A drone's battery slides forward onto a plug that stands on the motor controller board. The housing's deck, lowered over the plug during assembly, must line it up.

Datum: board top, centre plane, and the middle of the housing's two guide slots; aft is toward the battery.
- Deck: opening 14.2 mm wide, from 3.2 mm ahead to 8.8 mm aft, 4 to 5.2 mm up.
- Guide slots: from 7.25 to 8.45 mm on either side, at least 1.6 mm wide, and 1.8 mm at the power poles' height, reaching 14.2 mm up.
- Board: its four screws stand in slots that let it shift 0.7 mm fore and aft, and are tightened once the deck is on.
- Battery socket: face 4.2 mm aft, 5.8 mm deep to a board, 13 mm wide, 8.1 to 16.1 mm up.
- Contacts: six power poles at 2 mm pitch, 11.2 mm up, in openings for 0.6 × 4 mm; two data poles at ±2 mm, 14.8 mm up, for 0.6 mm square.
- 50 A for seconds.
- Plugging forces must not load the board's joints.
- 1,000 a year.

The contacts sit well above the board, so the plug, which I buy from a connector maker, is a riser of moulded PA6, 13 mm wide and 5 mm deep, with a head that reaches toward the battery. It passes the deck's opening with 0.6 mm to spare on each side.

Three blades share each polarity: 50 / 3 = 17 A on 0.6 × 4 = 2.4 mm², or 7 A/mm², which is fair for seconds. Blades and data pins stand 4.6 mm out of the head. They enter the socket by 4.3 mm and stop 1.5 mm short of its board. Their ends are pointed to find the openings. Each contact has a leg down through the riser and a solder foot, without which nothing would join it to the board. The power poles are stamped from 0.6 mm sheet and keep their blades' 2.4 mm² through leg and foot. Their feet stand 4 mm out of the riser's back, so that each has 0.6 × 4 = 2.4 mm² of solder under it too. They end 6.5 mm aft, 2.3 mm short of the end of the deck's opening. The data legs pass between power legs, with 0.4 mm of PA6 on either side, so their feet leave by the riser's front, 1.5 mm out and well away from the power joints. The model fuses metal and PA6 into one solid, in which only blades, pins and feet show.

A key 1.5 mm thick stands 1.4 mm out of each flank and lies in the housing's slot. The slots set the plug fore and aft. They also take the battery's push and pull, but bare keys would not give them all of it: at the blades' height each key has (1.8 - 1.5) / 2 = 0.15 mm of play either way, and the solder joints would carry the force until that is used up. A thicker key is no cure, since it must pass the slots' narrowest 1.6 mm and would still have 0.1 mm of play at the blades. So once the board's screws are tight, thick epoxy goes in from above and fills this play on both faces of each key. It cures before a battery is first plugged in. Keys and flanks are waxed before the housing goes on, so that the epoxy sticks only to the housing, which can still be lifted off. The keys taper over their top 1.8 mm, because the housing comes down over them.

The model, in build123d:

```python
"""Battery plug, in the drone's coordinates: x = 0 is the centre plane, +y is aft, the middle of the guide slots lies at y = -12 and the board's top at z = 16.8."""

import functools
import math
from build123d import *

STOP_TOP = 31
MAIN_Z = 10.6
MAIN_T = 1
STANDOFF_H = 4
ESC_Z = MAIN_Z + MAIN_T + STANDOFF_H
ESC_T = 1.2
PLUG_Y, PLUG_HALF, PLUG_Z, PLUG_KEY = -12, 6.5, (24.9, 32.9), (7.9, 1.5)  # the keys on its sides: how far out, how thick
BLADES, BLADE_Z, BLADE_SIZE = [-5, -3, -1, 1, 3, 5], 28, (0.6, 4)
DATA_PINS, DATA_Z = (-2, 2), 31.6
LEG_Y, SOLDER_Y = PLUG_Y - 2, (PLUG_Y + 6.5, PLUG_Y - 4)  # front of the contacts' legs, and where the feet of power and data poles end
PACK_Y = (-8, 88)
BMS_Y = -2


def slope(degrees):
    return math.tan(math.radians(degrees))


def across(y):
    """The upright plane at y, with x to the right and z up."""
    return Plane.XZ.offset(-y)


def block(x0, x1, y0, y1, z0, z1):
    return Solid.make_box(abs(x1 - x0), abs(y1 - y0), abs(z1 - z0), Plane((min(x0, x1), min(y0, y1), min(z0, z1))))


def stack(*levels):
    """A drafted body through rounded rectangles: z, half width, y from, y to, corner radius."""
    with BuildPart() as body:
        for z, half, y0, y1, corner in levels:
            with BuildSketch(Plane.XY.offset(z)), Locations((0, (y0 + y1) / 2)):
                RectangleRounded(2 * half, y1 - y0, corner)
        loft(ruled=True)
    return body.part


def pad(width, length, root, tip, corner=0.5, draft=1.0):
    """A rib, pad or cored window along z, width by length at its tip."""
    more = abs(tip - root) * slope(draft)
    return stack((root, width / 2 + more, -length / 2 - more, length / 2 + more, corner + more), (tip, width / 2, -length / 2, length / 2, corner))


def shape(*outline):
    """A flat face through corners (u, v) or (u, v, radius)."""
    area = sum(a[0] * b[1] - b[0] * a[1] for a, b in zip(outline, outline[1:] + outline[:1]))
    with BuildSketch() as face:
        Polygon(*[p[:2] for p in (outline if area > 0 else outline[::-1])], align=None)
        for u, v, radius in (p for p in outline if len(p) == 3):
            fillet(face.vertices().sort_by_distance((u, v, 0))[0], radius)
    return face.sketch


def prism(plane, length, *outline):
    """An outline on a plane, drawn out by half the length to each side."""
    with BuildPart() as body:
        with BuildSketch(plane):
            add(shape(*outline))
        extrude(amount=length / 2, both=True)
    return body.part


def mirrored(half):
    """The corners of a symmetric outline, from those of its right half."""
    return [*half, *[(-p[0], *p[1:]) for p in reversed(half)]]


CONTACTS = [(x, BLADE_Z, *BLADE_SIZE) for x in BLADES] + [(x, DATA_Z, BLADE_SIZE[0], BLADE_SIZE[0]) for x in DATA_PINS]  # x, z, width, height


@functools.cache
def make_battery_plug():
    """Pointed blades on a riser, which stands on the motor controller. Its two keys lie in slots of the housing, which place it fore and aft and, once epoxy fills the keys' play, take the battery's push and pull."""
    (key_x, key_t), foot, tip = PLUG_KEY, ESC_Z + ESC_T, BMS_Y - 1.5
    with BuildPart() as plug:
        add(block(-PLUG_HALF, PLUG_HALF, PLUG_Y - 2.5, PLUG_Y + 2.5, foot, PLUG_Z[1]))
        add(block(-PLUG_HALF, PLUG_HALF, PLUG_Y, PACK_Y[0] - 0.1, *PLUG_Z))
        add(prism(Plane.YZ, 2 * key_x, *[(PLUG_Y + u, z) for u, z in mirrored([(key_t / 2, foot + 2), (key_t / 2, STOP_TOP), (key_t / 2 - 0.6, STOP_TOP + 1.8)])]))
        for x, z, width, height in CONTACTS:
            add(block(x - width / 2, x + width / 2, LEG_Y, tip - 0.6, z - height / 2, z + height / 2))
            add(block(x - width / 2, x + width / 2, LEG_Y, LEG_Y + height, foot, z))  # leg, of the blade's section
            add(block(x - width / 2, x + width / 2, LEG_Y + height / 2, SOLDER_Y[z == DATA_Z], foot, foot + height))  # solder foot
            with Locations(across(tip - 0.6)), Locations((x, z)):
                add(pad(width - 0.4, height - 0.4, 0, -0.6, 0.02, 18))
    return plug.part


result = make_battery_plug()
```
